- Body of a bottle's screw lid; 300,000 a year. Datum: centre of its lower edge, z up, button towards −y.
- Thread ring, welded in from below by ultrasound: 58.5 mm across × 15.8 high, rim 60.1 × 1.3, of which 0.15 a side melts.
- Spout carrier, from below, one way round: flange 52.4 across with its top at z 18.9; above that a disc 47.3 across up to z 24.55 on the axis, sloping 5° down to the front, then a D of radius 20.65, flat at y 17.35.
- Hinge pin 2.5 mm along x at y 31.5, z 32.5. On it: a carry loop 9.9 wide in the middle, cover ears from 10.8 outward, and on the right a spring coil 5.6 across.
- The cover opens 142° and must stop there; 15 N at 69 mm from the pin. The loop pulls 50 N.
- Button pin 2 mm at y −33, z 14.5; button 14 × 19, swinging 18°; its spring is 4.4 across, 6 below the pin.
- A bail 19.6 wide inside swings round the button.
- Wet, up to 60 °C.

So many features on one ring call for an injection moulding. PP stands the washing, and four slides form the grips, lugs, pin holes and button pocket. The wall is 2 mm.

The lugs fill the room between loop and ears, 4.8 mm each. The right one is bored 6 mm wide for the coil, round a bush, which leaves a 1.1 mm web at its inner side; half the loop's 50 N on that web alone is 25 / (1.1 × 2.5) = 9 MPa. The pin is tight in the solid left lug only. Shoulders on the lugs stop the cover. That puts 1035 N·mm into the lugs, so a buttress runs from each down the collar's back.

The button's housing is 19 mm wide, which clears the bail by 0.3 mm a side. Its pocket has a peg for the spring.

A raised ring on the sloping top has a D-shaped window that keys the carrier, and its wall runs down to z 18.9 as the flange's seat. Sunk panels with a lattice give grip.

The model, in CadQuery:

```python
"""Collar."""

from math import cos, radians, sin, sqrt, tan
import cadquery as cq

RIM_Z = 209
LID_Z, WALL, DRAFT, PLAY, TIGHT = 194.5, 2, 1, 0.25, 0.08
COLLAR_R, EDGE, DECK_Z, SLOPE = 31.25, 0.8, 24.4, 5
DECK = cq.Plane((0, 0, DECK_Z), (1, 0, 0), (0, -sin(radians(SLOPE)), cos(radians(SLOPE))))
RING_R, RING_H, RING_WALL, WINDOW_R, WINDOW_Y = 25.3, 2.3, 1.5, 20.8, 17.5
GRIP_FROM, GRIP_Z, GRIP_MARGIN, GRIP_DEPTH = 31, 3.4, 2.8, 0.3
COLUMNS, COLUMN_ANGLE, ROWS, ROW, LATTICE_Z, DASH = 14, 8.3, 4, 4.6, 4.5, 0.5
BORE_R = 29.25
REBATE_R = 29.9
REBATE_H = 1.3
GASKET_T = 3
SQUEEZE = 0.6
FLANGE_Z = RIM_Z - LID_Z + GASKET_T - SQUEEZE
SEAT_Z = FLANGE_Z + WALL
HINGE = cq.Vector(0, 31.5, 32.5)
OPEN = 142
KNUCKLE_R = 4.1
HINGE_PIN_D = 2.5
LUG_IN = 5.2
LUG_OUT = 10
EAR_IN = 10.8
BUSH_R = 1.95
LUG_FACE = cq.Plane(
    origin=(LUG_IN, HINGE.y, HINGE.z), normal=(1, -tan(radians(DRAFT)), -tan(radians(DRAFT)))
)
STOP_ANGLE, STOP_R, BUTTRESS_Y, BUTTRESS_H = 30, 6.2, 1.3, 22  # from the hinge
WIRE = 0.5
COIL_R = 2.55
COILS = 7
COIL_PITCH = 0.52
FOOT = 3.5
FOOT_ANGLE = 230
ARM_ANGLE = 65
COIL_ANGLE = 360 * COILS + FOOT_ANGLE - ARM_ANGLE - OPEN
COIL_L = COIL_PITCH * COIL_ANGLE / 360
PIVOT = cq.Vector(0, -33, 14.5)
BUTTON_PIN_D = 2
HOUSING_W, HOUSING_H, HOUSING_CORNER, FACE_Y = 19, 23.8, 8.2, -37
POCKET_W, POCKET_H, POCKET_CORNER, POCKET_Y = 15, 20.8, 6.4, -30.3
PEG_R = 1.65
PEG_H = 1.35
SPRING_DROP = 6


def polar(r, angle):
    """A point in a side view; the angle rises from the front over the top."""
    return cq.Vector(-r * cos(radians(angle)), r * sin(radians(angle)))


def side(x, through):
    return cq.Workplane("YZ", origin=(x, through.y, through.z))


def front(y, drop=0):
    """Faces the user, level with the button pin."""
    return cq.Workplane("XZ", origin=(0, y, PIVOT.z - drop))


def below_deck(offset=0):
    """A block that reaches up to the sloping deck."""
    return cq.Workplane(DECK).workplane(offset=offset).rect(100, 100).extrude(-60)


def window():
    """The D-shaped opening that keys the carrier to the collar."""
    corner = 3
    y = WINDOW_Y - corner
    x = sqrt((WINDOW_R - corner) ** 2 - y**2)
    k = WINDOW_R / (WINDOW_R - corner)
    return (
        cq.Workplane("XY", origin=(0, 0, SEAT_Z))
        .moveTo(-x, WINDOW_Y)
        .lineTo(x, WINDOW_Y)
        .radiusArc((k * x, k * y), corner)
        .threePointArc((0, -WINDOW_R), (-k * x, k * y))
        .radiusArc((-x, WINDOW_Y), corner)
        .close()
        .extrude(15, taper=DRAFT)
    )


def grip():
    """Two sunk panels, with a lattice of dashes left standing."""
    def spot(column, row):
        return cq.Vector(COLLAR_R * sin(radians((column - COLUMNS) / 2 * COLUMN_ANGLE)), LATTICE_Z + row / 2 * ROW)

    def top(y):
        return DECK_Z - GRIP_MARGIN + y * tan(radians(SLOPE))

    reach = COLLAR_R + 1
    plane = cq.Workplane("YZ", origin=(-reach, 0, 0))
    dashes = []
    for i in range(2 * COLUMNS):
        for j in range(2 * ROWS):
            a, b = spot(i, j + (i + j + 1) % 2), spot(i + 1, j + (i + j) % 2)
            if max(a.y, b.y) < top(a.x):
                across = cq.Vector(0, 0, 1).cross((b - a).normalized()) * (DASH / 2)
                gap = (b - a) * (1 / 6)
                corners = [a + gap - across, b - gap - across, b - gap + across, a + gap + across]
                dashes.append(plane.polyline(corners).close().extrude(2 * reach).val())
    half = COLLAR_R * cos(radians(GRIP_FROM))
    # the panels end square to the wall, without a feather edge
    wedge = (
        cq.Workplane("XY")
        .polyline([(0, 0), polar(40, 90.3 + GRIP_FROM), polar(40, 89.7 - GRIP_FROM)])
        .close()
        .extrude(40)
    )
    return (
        cq.Workplane("YZ", origin=(-reach, 0, 0))
        .polyline([(-half, GRIP_Z), (half, GRIP_Z), (half, top(half)), (-half, top(-half))])
        .close()
        .extrude(2 * reach)
        .edges("|X")
        .fillet(2.5)
        .cut(cq.Workplane("XY").cylinder(80, COLLAR_R - GRIP_DEPTH).rotate((0, 0, 0), (0, 0, 1), 90))
        .cut(wedge)
        .cut(wedge.mirror("XZ"))
        .cut(cq.Compound.makeCompound(dashes))
    )


def arch():
    """The oval housing round the button, before it is cut off at the deck."""
    return (
        front(FACE_Y)
        .rect(HOUSING_W, HOUSING_H)
        .extrude(-10)
        .edges("|Y")
        .fillet(HOUSING_CORNER)
        .faces("<Y")
        .edges()
        .fillet(0.5)
    )


def pocket():
    outline = cq.Sketch().rect(POCKET_H, POCKET_W).vertices().fillet(POCKET_CORNER)
    return (
        cq.Workplane("ZX", origin=(0, FACE_Y, PIVOT.z))
        .placeSketch(outline)
        .extrude(POCKET_Y - FACE_Y, taper=DRAFT / 2)
    )


def under_ring():  # the room inside the carrier's seat
    return (
        cq.Workplane("XY", origin=(0, 0, SEAT_Z))
        .circle(RING_R - RING_WALL)
        .extrude(15, taper=DRAFT)
        .intersect(below_deck(RING_H - WALL))
    )


def collar_room():  # the ring's wall runs on downward as the carrier's seat
    seat = cq.Workplane("XY", origin=(0, 0, SEAT_Z)).circle(RING_R).extrude(10, taper=-DRAFT)
    return (
        cq.Workplane("XY")
        .circle(BORE_R)
        .extrude(30, taper=DRAFT)
        .intersect(below_deck(-WALL))
        .faces(">Z")
        .edges()
        .fillet(0.6)
        .cut(seat)
        .union(under_ring())
        .union(cq.Workplane("XY").circle(REBATE_R).extrude(REBATE_H))
    )


def hinge_lug():
    """About the hinge axis: the knuckle, a shoulder that stops the open cover, and a buttress down the collar's back."""
    stop_angle = STOP_ANGLE + OPEN
    stop = polar(STOP_R, stop_angle)
    return (
        side(LUG_OUT, HINGE)
        .moveTo(stop.x, stop.y)
        .threePointArc(polar(STOP_R, (stop_angle + 235) / 2), polar(STOP_R, 235))
        .lineTo(BUTTRESS_Y, -6.2)
        .lineTo(BUTTRESS_Y, -BUTTRESS_H / 2 - 1)
        .lineTo(-2.2, -BUTTRESS_H)
        .lineTo(-KNUCKLE_R - 1.5, -7.5)
        .lineTo(-KNUCKLE_R - 1.5, -5.9)
        .radiusArc((-KNUCKLE_R, -3.6), -2.5)
        .lineTo(-KNUCKLE_R, 0)
        .threePointArc((0, KNUCKLE_R), polar(KNUCKLE_R, stop_angle))
        .close()
        .extrude(-LUG_OUT)
        .edges("|X")
        .filter(lambda e: abs(e.Center().y - HINGE.y - BUTTRESS_Y) < 0.01)
        .fillet(2)
        .intersect(cq.Workplane(LUG_FACE).rect(100, 100).extrude(20))
    )


collar = (
    cq.Workplane("XY")
    .circle(COLLAR_R)
    .extrude(40)
    .rotate((0, 0, 0), (0, 0, 1), 90)
    .intersect(below_deck())
    .faces("%PLANE")
    .edges()
    .fillet(EDGE)
)
ring = (
    cq.Workplane(DECK)
    .circle(RING_R)
    .extrude(RING_H, taper=SLOPE + DRAFT)
    .faces(">Z")
    .edges()
    .fillet(RING_WALL)
)
collar = collar.union(ring)

# Button housing, with the spring's peg and the pin's holes
collar = (
    collar.union(arch().intersect(below_deck()))
    .cut(pocket())
    .union(front(POCKET_Y, SPRING_DROP).circle(PEG_R).extrude(PEG_H, taper=10))
    .cut(side(-HOUSING_W, PIVOT).circle((BUTTON_PIN_D - TIGHT) / 2).extrude(2 * HOUSING_W))
)

# Hinge lugs
lug = hinge_lug()
collar = collar.union(lug).union(lug.mirror("YZ"))

# Room for the cover spring and its fixed leg
coil = side(LUG_OUT, HINGE).circle(COIL_R + WIRE / 2 + 0.2).extrude(-COIL_L)
leg = (
    side(LUG_OUT, HINGE)
    .transformed(rotate=(0, 0, 90 - FOOT_ANGLE), offset=polar(COIL_R + WIRE / 2, FOOT_ANGLE))
    .moveTo((FOOT + 0.3) / 2, -WIRE)
    .rect(FOOT + 0.3, 2 * WIRE)
    .extrude(-COIL_L)
)
collar = collar.cut(coil).cut(leg)

# Bushes that centre the cover between its ears; the right one carries the coil
bush = side(LUG_IN + PLAY, HINGE).circle(BUSH_R).extrude(EAR_IN - LUG_IN - 2 * PLAY)
collar = collar.union(bush).union(bush.mirror("YZ"))
for reach, d in ((-EAR_IN, HINGE_PIN_D - TIGHT), (EAR_IN, HINGE_PIN_D)):  # the pin is tight in the solid lug only
    collar = collar.cut(side(0, HINGE).circle(d / 2).extrude(reach))

collar = collar.cut(collar_room()).cut(window()).cut(grip())

result = collar
```
